Two of these bars couple a motor's crank to a robot's wrist, side by side, so that the wrist turns with the crank. Each joins two hardened 4 mm pins, 65 mm apart and parallel, which swing ±30 deg in it in grease. At the motor's peak one bar is pulled and the other pushed with 740 N.

There is 3.1 mm between the faces on either side of the bar. Measured from the line through the pins, the outer edge must stay within 1.5 mm from 14 to 51 mm along it, because the tool's fork swings past there. The inner edge, and the outer one at the eyes, must stay short of 4 mm, which is as close as the forearm's walls come in the swing. Both bars must have the same length to within the pins' play, or they fight each other. An eccentric bush at the wrist takes up 0.3 mm either way in the length they share. 800 a year.

The bar is also the bearing for its pins, so I make it of hard phosphor bronze strip, 2.5 mm thick, and need no separate bushes. Laser cutting gives the outline. The two bars of one robot are reamed together in a jig, which makes their centres equal whatever the exact length. The bores are 4.03 mm, for 0.03 mm of running play.

The eyes are 6.8 mm wide. Between them the outer edge is cut back to 1.1 mm from the pin line, since the full 3.4 mm would meet the fork. That leaves 4.5 × 2.5 mm, set 1.15 mm off the line of force. At 740 N it sees 66 MPa of direct stress and about 100 MPa of bending, which hard bronze bears.

The pushed bar buckles first across its thickness, at about π² × 110,000 × 5.9 / 65² = 1,500 N, twice the load.

CAD program (build123d, mm):

```python
"""Wrist link."""

from collections import namedtuple
from types import SimpleNamespace as Sizes
from build123d import *

PITCH = {2: 0.4, 2.5: 0.45, 3: 0.5, 4: 0.7}
FOREARM = 112  # from the forearm's rear end to the wrist's axis
J6_MOTOR = 47  # from the same end to the axis of the motor and its crank
LINK = Sizes(arm=12, pin=4, width=6.8, thick=2.5, top=-27.5, play=0.2, running=0.03, waist=1.1, eye=8, blend=6, lead=0.15)
Z = Vector(0, 0, 1)
Bore = namedtuple("Bore", "kind at along d depth thread sink", defaults=(0, 0))  # kind: drill, flat (a counterbore), ream or tap


def plain(at, along, d, depth, kind="drill", sink=0):
    return Bore(kind, Vector(at), Vector(along), d, depth, 0, sink)


def cutter(h):
    """What the tools take out of a hole."""
    r, core = h.d / 2, (h.d - PITCH[h.d] if h.kind == "tap" else h.d) / 2
    mouth = [(0, -0.6), (h.sink / 2, -0.6), (h.sink / 2, 0), (r, h.sink / 2 - r)] if h.sink else [(0, -0.6), (r, -0.6)]
    wall = [(r, h.thread), (core, h.thread), (core, h.depth)] if 0 < h.thread < h.depth else [(r, h.depth)]
    tip = (0, h.depth + (0 if h.kind == "flat" else 0.6 * core))
    outline = Face(Wire.make_polygon([(x, 0, z) for x, z in (*mouth, *wall, tip)]))
    return Solid.revolve(outline, 360, Axis.Z).moved(Plane(h.at, z_dir=h.along).location)


def drill(holes):
    for kind in ("flat", "drill", "ream", "tap"):
        if some := [cutter(h) for h in holes if h.kind == kind]:
            add(some, mode=Mode.SUBTRACT)


LINK_LENGTH = FOREARM - J6_MOTOR


def link_holes():
    return [plain((x, 0, LINK.thick), -Z, LINK.pin + LINK.running, LINK.thick + 1, "ream", LINK.pin + LINK.running + 2 * LINK.lead) for x in (0, LINK_LENGTH)]


def link_outline():
    """Between the eyes its outer edge is cut back, where the tool fork swings past."""
    with BuildSketch(mode=Mode.PRIVATE) as outline:
        with Locations((LINK_LENGTH / 2, 0)):
            SlotCenterToCenter(LINK_LENGTH, LINK.width)
        with Locations((LINK_LENGTH / 2, LINK.waist + LINK.blend)):
            SlotOverall(LINK_LENGTH - 2 * LINK.eye, 2 * LINK.blend, mode=Mode.SUBTRACT)
    return outline.sketch


outline = link_outline()
with BuildPart() as link:
    extrude(outline, amount=LINK.thick)
    drill(link_holes())

result = link.part
```
